We need one skin for a shaker's control panel that keeps drips out, carries three keys and shows the speed scale. Make 3,000 a year. It gets wiped with detergent or 70% ethanol.

Origin: centreline, on the key row; x to the right, y up the slope, in mm. The panel bulges along y at 650 radius. Its recess is 0.25 deep, x ±79.2, y -24.9 to 67.9.

- Switch stems, 3.5 across, end 0.35 above the panel's face at x -53, -25.5 and -7.5. They need 1.6 N and move 0.25. The panel is open under them: a 22 hole at the first, a 22 wide slot at the others. A press should take no more than 5 N.
- Display pane: a flush middle, 22.3 x 17.3, at (-16.5, 27), on a flange 30.4 x 25.4 level with the recess floor.
- Knob, 35 across, at (44, 0), just above a round boss up to 40.9 across at its foot. Marks at 0, ±27.5, ±55, ±82.5, ±110 and -95°.

A 0.25 mm PET film fills the recess flush and is thin enough to flex under a finger. It is thermoformed to the panel's curve with the keys embossed, then routed to outline.

Each key stands 0.6 mm proud, with a flat top 9.3 mm across that a finger can find. Less the film's thickness, its underside is at 0.35 mm, just touching the stem, so no travel is lost. The keys are under 11 mm wide at the foot, which leaves a flexible border within the 22 mm openings. I estimate that the film adds 2 to 3 N to the switch's 1.6 N; to be tested.

The display opening is 22.5 x 17.5 mm. The film then laps the pane's flange by 4 mm all round, enough to bond and seal it. A 42 mm hole clears the foot of the knob's boss by at least 0.5 mm.

The scale is ten dots, 1.5 mm across and 0.12 deep. They lie on a 23.5 mm radius, outside the knob, where they stay visible.

The model, in CadQuery:

```python
"""Overlay."""

from math import cos, degrees, radians, sin
import cadquery as cq

ARCH_R = 650
WALL = 3
OVERLAY_Y, OVERLAY_W, FILM = (-24.5, 67.5), 158, 0.25
KEY_XS, KEY_D, KEY_H = (-53, -25.5, -7.5), 10.5, 0.6
WINDOW_X, WINDOW_Y, WINDOW = -16.5, 27, (22.5, 17.5)
WINDOW_R = 1  # round corners
KNOB_X = 44
KNOB_RING_D = 41
SCALE_R, DOT_D, DOT_DEPTH, DOTS = 23.5, 1.5, 0.12, (-110, -95, -82.5, -55, -27.5, 0, 27.5, 55, 82.5, 110)


def in_panel(x, y, depth=0):
    """A point on the curved panel, or so deep below it, seen from the housing's middle, level with the row of keys."""
    a = y / ARCH_R
    r = ARCH_R - depth
    return (x, r * sin(a), r * cos(a) - ARCH_R)


def overlay_face(drop, margin=0):
    """What lies under the film's face, or a face so far below it: the arch with three embossed keys, in the panel's frame."""
    y0 = OVERLAY_Y[0] - margin
    a = y0 / ARCH_R
    arch = (
        cq.Workplane(cq.Plane(in_panel(0, y0, drop), (1, 0, 0), (0, cos(a), -sin(a))))
        .rect(OVERLAY_W + 2 * margin, 4 * WALL + drop, centered=(True, False))
        .revolve(
            degrees((OVERLAY_Y[1] - OVERLAY_Y[0] + 2 * margin) / ARCH_R),
            (0, ARCH_R - drop),
            (-1, ARCH_R - drop),
        )
    )
    keys = cq.Workplane("XY").newObject(
        [
            cq.Solid.makeCone(KEY_D / 2 + 0.3, KEY_D / 2 - KEY_H, KEY_H + 0.1, pnt=cq.Vector(x, 0, -0.1 - drop))
            for x in KEY_XS
        ]
    )
    return arch.union(keys)


def overlay_windows():
    window = (
        cq.Workplane("XY", origin=(WINDOW_X, WINDOW_Y, 1))
        .rect(*WINDOW)
        .extrude(-2 * WALL)
        .edges("|Z")
        .fillet(WINDOW_R)
    )
    knob = cq.Workplane("XY", origin=(KNOB_X, 0, 1)).circle(KNOB_RING_D / 2 + 0.5).extrude(-2 * WALL)
    return window.union(knob)


def scale_dots():
    return [in_panel(KNOB_X + SCALE_R * sin(radians(a)), SCALE_R * cos(radians(a))) for a in DOTS]


dots = cq.Workplane("XY").pushPoints(scale_dots()).cylinder(2 * DOT_DEPTH, DOT_D / 2)

result = overlay_face(0).cut(overlay_face(FILM, 1)).cut(overlay_windows()).cut(dots)
```
